- The wrist of a palletizing robot hangs on a pin between two cheeks. This part supports the pin's free end in the second cheek and clamps the pivot's bearings.
- Datum: outer face of the last bearing's inner ring, measured outward along the pin.
- The pin is 50.02 mm in diameter, ends at 34, and has an M16 thread 30 mm deep in its end.
- Inner ring: 50 mm bore; it must be pressed inward.
- A shaft seal for 65 mm has its lip at 3.
- The cheek's bore is 65 mm, from 15 to 41. The cheek must not be squeezed or pulled inward.
- Radial load in the cheek: about 25 kN.
- Goes in from outside, after the pin. Hosed-down surroundings.
- Yearly need: 300.

One turned piece can do all three jobs: run in the seal, fill the cheek's bore and press on the bearing. It is a deep cup of C45, with bore and outside cut in one chucking so that they run true to each other.

The outside is 64.97 mm and slides into the cheek. There 25 kN over 65 × 26 mm is only 15 MPa. The bore is 50.08 mm, 0.06 mm over the pin. It is 36 mm deep where the pin reaches 34, so the cup's floor never meets the pin and the whole pull of the screw goes into the bearing.

The floor is 14 mm thick, with a 17.5 mm hole for an M16 screw into the pin's end. An 80 mm collar covers the mouth of the cheek's bore. It begins at 43, which leaves 2 mm to the cheek, so the cheek is not clamped.

The part in build123d (millimetres):

```python
"""Wrist sleeve."""

import math
from build123d import *

def outline(corners, inset=0.0):
    """A closed wire through corners (x, y, radius), anticlockwise, set in by inset."""
    points, arcs = [Vector(c[0], c[1]) for c in corners], []
    for k, corner in enumerate(corners):
        a, b = (points[k] - points[k - 1]).normalized(), (points[(k + 1) % len(points)] - points[k]).normalized()
        turn = math.atan2(a.cross(b).Z, a.dot(b))
        inward = Vector(-a.Y - b.Y, a.X + b.X).normalized()
        tip = points[k] + inward * (inset / math.cos(turn / 2))
        radius = max(corner[2] - inset * math.copysign(1, turn), 0.5) if len(corner) > 2 else 0
        reach = radius * math.tan(abs(turn) / 2)
        arcs.append((tip - a * reach, tip + inward * math.copysign(radius / math.cos(turn / 2) - radius, turn), tip + b * reach))
    edges = []
    for k, arc in enumerate(arcs):
        if len(corners[k]) > 2:
            edges.append(Edge.make_three_point_arc(*arc))
        edges.append(Edge.make_line(arc[2], arcs[(k + 1) % len(arcs)][0]))
    return Wire(edges)


def turned(profile, at=Plane.XY, mode=Mode.ADD):
    """A revolve of corners (radius, z, fillet) about the plane's normal."""
    revolve(at * (Plane.XZ * Face(outline(profile))), Axis(at.origin, at.z_dir), mode=mode)


def machine(features):
    add([solid for feature in features for solid in feature.solids()], mode=Mode.SUBTRACT)


WRIST_SLEEVE_LENGTH = 50
WRIST_SLEEVE = [(25.04, 0.5), (25.54, 0), (31.5, 0), (32.485, 1), (32.485, 43), (40, 43), (40, WRIST_SLEEVE_LENGTH - 2), (38, WRIST_SLEEVE_LENGTH), (8.75, WRIST_SLEEVE_LENGTH),
                (8.75, 36), (25.04, 36)]
section = WRIST_SLEEVE
cuts = ()

with BuildPart() as piece:
    turned(section)
    if cuts:
        machine(cuts)

result = piece.part
```
